- Lower half of the housing under a toy quadcopter's belly; it closes the tilting camera in.
- Datum: tilt axis, y aft, z up. The upper half meets it at z = 0, with an outline of 41.6 mm by y = −4.5 to 31.3.
- Head: 28 mm wide, sweeping 14.2 mm radius behind the axis. Its 4.4 mm trunnions reach 19.2 mm from the centre, with 3 × 1 mm rubber rings at 17.6 mm.
- When level, the head's stop lugs (14.1 to 15.7 mm out) rest at z = −1.3.
- Circuit board: 32 × 13.5 × 1 mm, centred at y = 23, top at z = 0, 3.8 mm holes at x = ±12, 0.7 W.
- Above these holes the upper half has 3.75 mm sockets, and the craft's posts end at z = 3.5.
- Further screw holes in the upper half: (±17.3, 10).
- Ground at z = −32.5. Knocks; 15 g hung below.
- 100,000 a year.

This half faces the ground, so its ABS wall is 1.1 mm. It is only 5.5 mm deep, which leaves 27 mm to the ground.

The plan is a fork. A 28.8 mm notch, 14.4 mm deep behind the axis, lets the head swing. Half-round seats of 2.33 mm radius in both prongs take the trunnions. They squeeze the rubber rings, and that friction holds the tilt. A ledge beside each seat stops the lugs at level.

Two hollow dowels of 3.6 mm do three jobs. They locate the circuit board, they enter the sockets of the upper half, and the screws that hang the housing from the craft pass through them. Two more screws at the prongs close the housing before it is hung, so the camera can be tested as a unit. All heads sit in wells. Five slots under the board let cooling air in.

CAD program (build123d, mm):

```python
"""Camera case bottom."""

from functools import cache
from math import cos, radians, sin, tan
from build123d import *

WALL = 0.9
LEAD_IN = 0.3
SCREW_L = 5
PILOT_D = 1.1
CLEAR_D = 1.7
WELL_D = 3.2
BOSS_D = 3.1
SCREW_FLOOR = 1.2
CAMERA_PLUG = (7.8, 4.5)  # JST PHR-3, over its flange
CASE_W, CASE_FRONT, CASE_REAR, CASE_TOP, CASE_BOTTOM = 41.6, -4.5, 31.3, 10.5, -5.5
NOTCH_W, NOTCH_REAR, CASE_DRAFT = 28.8, 14.4, 1
CASE_WALL = {CASE_TOP: WALL, CASE_BOTTOM: 1.1}  # the lower half takes the knocks
TILT, JOURNAL_D, RING_SEAT_X, STOP_L, STOP_T = 30, 4.4, 17.6, 5.5, 2.6
CASE_VENTS, CASE_VENT_PITCH, CASE_VENT_SIZE, CASE_WINDOW = 5, 3.6, (2, 10), (17, 11)  # air rises past the Wi-Fi board
CASE_SCREW, WIFI_SIZE = (17.3, 10), (32, 13.5, 1)
HANGER, HANGER_Z, DOWEL_D, DOWEL_TOP = (12, 23), 3.5, 3.6, 1  # the hangers' screws pass through the case's two dowels
CAMERA_LEAD_HOLE, CAMERA_LEAD_HOLE_SIZE = (17.25, 19), (CAMERA_PLUG[1] + 0.3, CAMERA_PLUG[0] + 0.6)  # the lead's plug passes it
CUT = Mode.SUBTRACT


def both(x, y):
    return [(x, y), (-x, y)]


def stud(d, root, tip, draft=0.6):
    """A round boss or core pin along z, d across at its tip."""
    axis, length = Plane((0, 0, root), z_dir=(0, 0, tip - root)), abs(tip - root)
    return Solid.make_cone(d / 2 + length * tan(radians(draft)), d / 2, length, axis) if draft else Solid.make_cylinder(d / 2, length, axis)


def rib(x, y, root, tip, draft=0.6, radius=0):
    """A rib or block along z, x by y at its tip."""
    grow = abs(tip - root) * tan(radians(draft))
    with BuildPart() as block:
        for z, more in ((root, grow), (tip, 0)):
            with BuildSketch(Plane.XY.offset(z)):
                RectangleRounded(x + 2 * more, y + 2 * more, radius + more) if radius else Rectangle(x + 2 * more, y + 2 * more)
        loft(ruled=True)
    return block.part


def turned(*points):
    """A solid of revolution about z from its (r, z) outline."""
    with BuildPart() as body:
        with BuildSketch(Plane.XZ):
            Polygon(*points, align=None)
        revolve(axis=Axis.Z)
    return body.part


def peg(d, z, length):
    """A locating peg with a lead-in."""
    return turned((0, z), (d / 2, z), (d / 2, z + length - 0.5), (d / 2 - LEAD_IN, z + length), (0, z + length))


def case_body(height, wall=0):
    """Half of the camera's case, forked round the head. With a wall: the room inside."""
    way = height / abs(height)
    with BuildPart() as body:
        with BuildSketch():
            with Locations((0, (CASE_FRONT + CASE_REAR) / 2)):
                RectangleRounded(CASE_W - 2 * wall, CASE_REAR - CASE_FRONT - 2 * wall, 3 - wall)
        extrude(amount=height - wall * way, taper=CASE_DRAFT)
        fillet(body.faces().sort_by(Axis.Z)[-1 if way > 0 else 0].edges(), 1.5 - wall)
        add(rib(NOTCH_W + 2 * wall, 2 * (NOTCH_REAR + wall), 1.2 * height, 0, 2.2 if way > 0 else 0.6, 2 + wall), mode=CUT)
    return body.part


def case_notches():
    """Seats of the trunnions and their rings, the sector for the stop lugs, and the ways of the sensor's cable and the camera's lead."""
    swing = Vector(cos(radians(TILT)), sin(radians(TILT)))
    face = Vector(-swing.Y, swing.X) * (STOP_T / 2 + 0.02)
    with BuildPart() as notches:
        Cylinder(JOURNAL_D / 2 + 0.13, 2 * RING_SEAT_X + 3.6, rotation=(0, 90, 0))
        with BuildSketch(Plane.YZ):
            reach = STOP_L + 0.5
            Polygon((0, -STOP_T / 2 - 0.02), (reach + 0.3, -STOP_T / 2 - 0.02), (reach + 0.3, 0.5), tuple(swing * reach + face)[:2], tuple(face)[:2], align=None)
        extrude(amount=NOTCH_W / 2 + 1.6, both=True)
        with Locations((0, NOTCH_REAR, 1.4)):
            Box(7, 4, 2.8)
        with Locations(CAMERA_LEAD_HOLE):
            add(rib(*CAMERA_LEAD_HOLE_SIZE, CASE_TOP - 2, CASE_TOP + 1, 0, 0.5))
    return notches.part


@cache
def case_room(height):
    way = height / abs(height)
    with BuildPart() as room:
        add(case_body(height, CASE_WALL[height]))
        with Locations(*both(RING_SEAT_X, 0)):
            add(rib(1.4, 2 * -CASE_FRONT - 1, height, 0), mode=CUT)
        with Locations(*both(*CASE_SCREW)):
            add(stud(BOSS_D, height, 0) if way > 0 else rib(6.6, WELL_D + 2 * WALL, height, 0), mode=CUT)
            add(rib(6.6, WALL, height, 0), mode=CUT)
            if way > 0:
                add(stud(PILOT_D, 0, SCREW_L, 0))
        with Locations(*both(*HANGER)):
            add(stud(DOWEL_D + 2 * WALL, height, 0 if way > 0 else -WIFI_SIZE[2]), mode=CUT)
            if way > 0:
                add(stud(DOWEL_D + 0.15, 0, DOWEL_TOP + 0.3))
    return room.part


def case_dowels():
    """Two hollow dowels of the lower half pass through the Wi-Fi board and locate the upper half."""
    return [Pos(*at) * peg(DOWEL_D, -WIFI_SIZE[2], WIFI_SIZE[2] + DOWEL_TOP) for at in both(*HANGER)]


def case_openings(height):
    way = height / abs(height)
    outer, inner = height + way, height - way * CASE_WALL[height]
    if way > 0:
        sockets = [Pos(*at) * stud(BOSS_D + 0.3, outer, HANGER_Z).fuse(stud(CLEAR_D, HANGER_Z, DOWEL_TOP + 0.3, 0)) for at in both(*HANGER)]
        return [Pos(0, HANGER[1]) * rib(*CASE_WINDOW, outer, inner, 0, 2), *sockets]
    vents = [Pos(0, HANGER[1]) * at * rib(*CASE_VENT_SIZE, outer, inner, 0, 0.9) for at in GridLocations(CASE_VENT_PITCH, 0, CASE_VENTS, 1)]
    wells = [Pos(*at) * stud(WELL_D, height - 1, seat - SCREW_FLOOR).fuse(stud(CLEAR_D, seat - SCREW_FLOOR, top, 0))
             for place, seat, top in ((CASE_SCREW, 0, 0), (HANGER, -WIFI_SIZE[2], DOWEL_TOP)) for at in both(*place)]
    return vents + wells


def case_half(height):
    with BuildPart() as half:
        add(case_body(height))
        add([case_room(height), case_notches()], mode=CUT)
        if height < 0:
            add(case_dowels())
        add(case_openings(height), mode=CUT)
    return half.part


@cache
def make_camera_case_bottom():
    return case_half(CASE_BOTTOM)


result = make_camera_case_bottom()
```
